Design the upper shell of a round housing, 49 mm across, for a drone's satellite module. It faces the sky in full sun and must let the radio signal through. Datum is the housing's axis at the seam, X forward. The module's board lies just below the seam; its square aerial, 25 x 25 mm, stands 4 mm above it. Screws of 2.2 mm come up through the board at 17.5 mm radius and 60, 180 and 300 degrees, reaching 5.5 mm above the seam. The lower shell's lip is 0.95 mm thick and 1.2 mm high, set 1.15 mm in from the outside. Two cable guards with 4.6 mm round necks lie on the seam at the front, at Y = ±6.5. Make 10,000 a year.

Plastic is needed over the aerial, and ASA keeps its strength and colour in sunlight. Injection moulding suits the volume.

The cap is 7.5 mm high with a 1.5 mm roof, so 2 mm of air stays above the aerial. The top edge has a 3 mm radius.

Three bosses press on the board and take the screws. At 4.6 mm they are close to the limit: the two forward ones pass the aerial's edge by 0.3 mm. Their pilot holes are about 1.75 mm wide, tapered for the mould, and 6 mm deep, half a millimetre more than the screws use. Small fillets join them to the roof.

The wall is 2.1 mm thick at the seam. A rebate 1.4 mm deep leaves a 0.95 mm skirt outside the lower shell's lip, which keeps out dust but doesn't seal. Two half-round seats in the front wall close over the necks of the cable guards.

The model, in CadQuery:

```python
"""Puck cap."""

from math import cos, radians, sin
import cadquery as cq

WALL = 1.5
CASE_DRAFT = 1
BOSS_D = 4.6
PILOT_D = 1.75
SIDE, LIP, LIP_H, LIP_PLAY = 2.1, 0.95, 1.2, 0.2    # the side walls overlap: the lower shell's lip stands inside this cap's skirt
PUCK_R = 24.5
PUCK_CAP_H = 7.5
PUCK_SCREW_R = 17.5
PUCK_SCREWS = [(PUCK_SCREW_R * cos(radians(a)), PUCK_SCREW_R * sin(radians(a))) for a in (60, 180, 300)]
BOOT_Y = 6.5
BOOT_NECK = 4.6


def case_block(corner, height, edge, inset=0, floor=0):
    """The drafted outside of a case half, or with an inset and a floor the room in it."""
    return (
        cq.Workplane("XY")
        .circle(corner - inset)
        .extrude(height - floor, taper=CASE_DRAFT)
        .faces(">Z")
        .edges()
        .fillet(max(edge - floor, 0.5))
    )


PUCK_CAP = (PUCK_R, PUCK_CAP_H, 3)


def lapped_shell(shape):
    """A hollow lid with a rebate inside its rim."""
    rebate = (
        cq.Workplane("XY")
        .circle(shape[0] - (SIDE - LIP - LIP_PLAY))
        .extrude(LIP_H + LIP_PLAY, taper=CASE_DRAFT)
    )
    return case_block(*shape).cut(case_block(*shape, SIDE, WALL)).cut(rebate)


def boss_half(shape, screws):
    """The half whose bosses press on the board and take the screws."""
    height = shape[1]
    boss = cq.Solid.makeCone(BOSS_D / 2, BOSS_D / 2 + 0.1, height - 1)
    pilot = cq.Solid.makeCone(PILOT_D / 2 + 0.04, PILOT_D / 2 - 0.04, height - WALL)
    places = cq.Workplane("XY").pushPoints(screws)
    return (
        lapped_shell(shape)
        .union(places.eachpoint(boss))
        # The edges where the bosses meet the roof.
        .edges()
        .filter(lambda e: abs(e.Center().z - (height - WALL)) < 0.01 and e.Length() < 4 * BOSS_D)
        .fillet(WALL / 3)
        .cut(places.eachpoint(pilot))
    )


half = boss_half(PUCK_CAP, PUCK_SCREWS)

boots = (
    cq.Workplane("YZ", origin=(PUCK_R - 1, 0, 0))
    .pushPoints([(s * BOOT_Y, 0) for s in (1, -1)])
    .circle(BOOT_NECK / 2)
    .extrude(3, both=True)
)

result = half.cut(boots)
```
